- Job: the base plate of a wheeled wall printer. The mast stands on it; axles and drives hang under it.
- Datum: midway between the columns' front faces; x across, y rearward.
- Columns, 30 x 60 mm: centred at x ±155, y 30, with M8 threads in their ends at y 15 and 45.
- Wheel brackets below: screws at x ±124 and ±156, y -140, -72, 134 and 202.
- Brace feet on top: M6 at x ±194, y 166 and 198.
- A 15 mm wide lift belt passes at x -12, its runs near y -43 and -7.
- Two motor plates below, at x 17, y 55.5 and 122, slide 3 mm each way along y to tension belts. Each hangs on two M5 screws, 14 mm before and behind its middle.
- Lift shaft's two hangers below: M5 screws from above at x -32 and 16, y -42 and -8.
- Jack block below, for the rear motor plate's tension screw: M5 screws from above at x 6 and 28, y 167.
- Lift's rubber buffer on top: M6 at x 40, y -32. Earth wire below: M4 at x -130, y 15.
- Eight cables rise near x 95, y 58.
- Sheet covers close both ends, each with three M4 screws into the plate's edge at x -168, 0 and 168. The wheels reach x ±224 and should be covered.
- Load: 50 kg, plus 67 N m from a push on the mast.
- Mass: 5.5 kg at most. Indoors; 300 a year.

Everything meets at this plate, so threads decide its thickness more than strength does. When a push rocks the full 490 N onto one axle, 137 mm from the middle, bending is 67 N m, under 10 MPa across the plate.

I choose 10 mm 6061-T6, 452 x 374 mm, about 4.5 kg. Steel of 4 mm would weigh 5.3 kg, but M5 would have only 4 mm of thread and the edges would be too thin to tap. At 10 mm, M5 gets two diameters, and the M4 threads for the end covers keep 3 mm of metal on each side.

The outline is laser-cut. Holes are drilled and tapped in a jig, which keeps the patterns in register.

The wheel brackets' holes are tapped right through, so their screws go in from below and the mast can stay on. The motor plates get slots 13 x 5.5 mm, which allow 4 mm each way. The belt passes through two slots 26 x 10 mm, and cables rise through a 40 mm port.

The part in CadQuery (millimetres):

```python
"""Deck. Heights count from the floor: the plate lies at z 122 to 132."""

import math
import cadquery as cq

PITCH = {3: 0.5, 4: 0.7, 5: 0.8, 6: 1, 8: 1.25}
CLEAR = {3: 3.4, 4: 4.5, 5: 5.5, 6: 6.6, 8: 9}
DECK_HALF, DECK_FRONT, DECK_TOP, DECK_T = 226, -156, 132, 10
DECK_REAR = 218
AXLE_INSET = 50
FRONT_AXLE_Y, REAR_AXLE_Y = DECK_FRONT + AXLE_INSET, DECK_REAR - AXLE_INSET
BLOCK_ROWS = (124, 156)
BLOCK_HOLES = 68
DECK_PORT = (95, 58)
DECK_PORT_D = 40
MOTOR_X = 12
MOTOR_PLATE_T = 10
SERVO_Y = 55.5
GEARBOX_Y = 122
BELT_W = 15
PULLEY_5M = (24, 5, 37)
HANGER_T = 12
HANGER_FACES = (-26, 10)
JACK_BLOCK_Y = 167
JACK_BLOCK_HOLES = 22
PROFILE_W = 30
PROFILE_D = 60
SLOT_1, SLOT_2 = PROFILE_W / 2, PROFILE_D - PROFILE_W / 2
COLUMN_X = 155
MAST_TOP = 1650
MAST_OUT = COLUMN_X + PROFILE_W / 2
LEAN, APEX_Y = 3.5, PROFILE_D + 1
FOOT_RISE = 32
FOOT_REACH = 24
FOOT_Y = APEX_Y + PROFILE_W / math.cos(math.radians(LEAN)) + (MAST_TOP - DECK_TOP - FOOT_RISE) * math.tan(math.radians(LEAN))
BELT_X = -12
BELT_Y = -25
BUFFER_AT = (40, -32)
BOTH = (-1, 1)


def about(middle, size):
    return middle - size / 2, middle + size / 2


def tap(d, depth):
    """A blind thread, with three pitches of tap drill and the drill's point under it."""
    core, bottom = (d - PITCH[d]) / 2, depth + 3 * PITCH[d]
    return (
        cq.Workplane("XY")
        .polyline([(0, 0), (d / 2, 0), (d / 2, depth), (core, depth), (core, bottom), (0, bottom + 0.6 * core)])
        .close()
        .revolve(360, (0, 0), (0, 1))
    )


AXLE_YS = (FRONT_AXLE_Y, REAR_AXLE_Y)
BLOCK_SCREWS = [(s * x, y + k * BLOCK_HOLES / 2) for y in AXLE_YS for s in BOTH for x in BLOCK_ROWS for k in BOTH]
HANGER_SCREWS = [(x + s * HANGER_T / 2, BELT_Y + k * 17) for x, s in zip(HANGER_FACES, BOTH) for k in BOTH]
MOTOR_PLATE_MID = MOTOR_X + MOTOR_PLATE_T / 2
PLATE_WASHERS = [(MOTOR_PLATE_MID, y + k * 14) for y in (SERVO_Y, GEARBOX_Y) for k in BOTH]  # their seats are masked when the plate is painted
JACK_BLOCK_SCREWS = [(x, JACK_BLOCK_Y) for x in about(MOTOR_PLATE_MID, JACK_BLOCK_HOLES)]
EDGE_SCREW_XS = (-168, 0, 168)
EARTH_WASHER = (-130, SLOT_1)  # lies under the deck
COLUMN_SCREWS = [(s * COLUMN_X, y) for s in BOTH for y in (SLOT_1, SLOT_2)]
FOOT_DECK_SCREWS = [(s * (MAST_OUT + FOOT_REACH), FOOT_Y + k * 16) for s in BOTH for k in BOTH]

deck = (
    cq.Workplane("XY", origin=(0, 0, DECK_TOP))
    .moveTo(0, (DECK_FRONT + DECK_REAR) / 2)
    .rect(2 * DECK_HALF, DECK_REAR - DECK_FRONT)
    .extrude(-DECK_T)
    .edges("|Z")
    .fillet(3)
)
deck = (
    deck.pushPoints([(BELT_X, y) for y in about(BELT_Y, PULLEY_5M[2])])
    .slot2D(BELT_W + 11, 10)
    .cutBlind(-DECK_T)  # the belt passes
    .pushPoints([DECK_PORT])
    .hole(DECK_PORT_D)
    .pushPoints(PLATE_WASHERS)
    .slot2D(13, CLEAR[5], 90)
    .cutBlind(-DECK_T)  # belt tension
    .pushPoints(BLOCK_SCREWS)
    .hole(5)
    .pushPoints(HANGER_SCREWS + JACK_BLOCK_SCREWS)
    .hole(CLEAR[5])
    .pushPoints(COLUMN_SCREWS)
    .hole(CLEAR[8])
    .pushPoints(FOOT_DECK_SCREWS + [BUFFER_AT])
    .hole(6)
    .pushPoints([EARTH_WASHER])
    .hole(4)
)

front_tap = tap(4, 10)
rear_tap = front_tap.rotate((0, 0, 0), (0, 0, 1), 180)
for x in EDGE_SCREW_XS:
    deck = deck.cut(front_tap.translate((x, DECK_FRONT, DECK_TOP - DECK_T / 2)))
    deck = deck.cut(rear_tap.translate((x, DECK_REAR, DECK_TOP - DECK_T / 2)))

result = deck
```
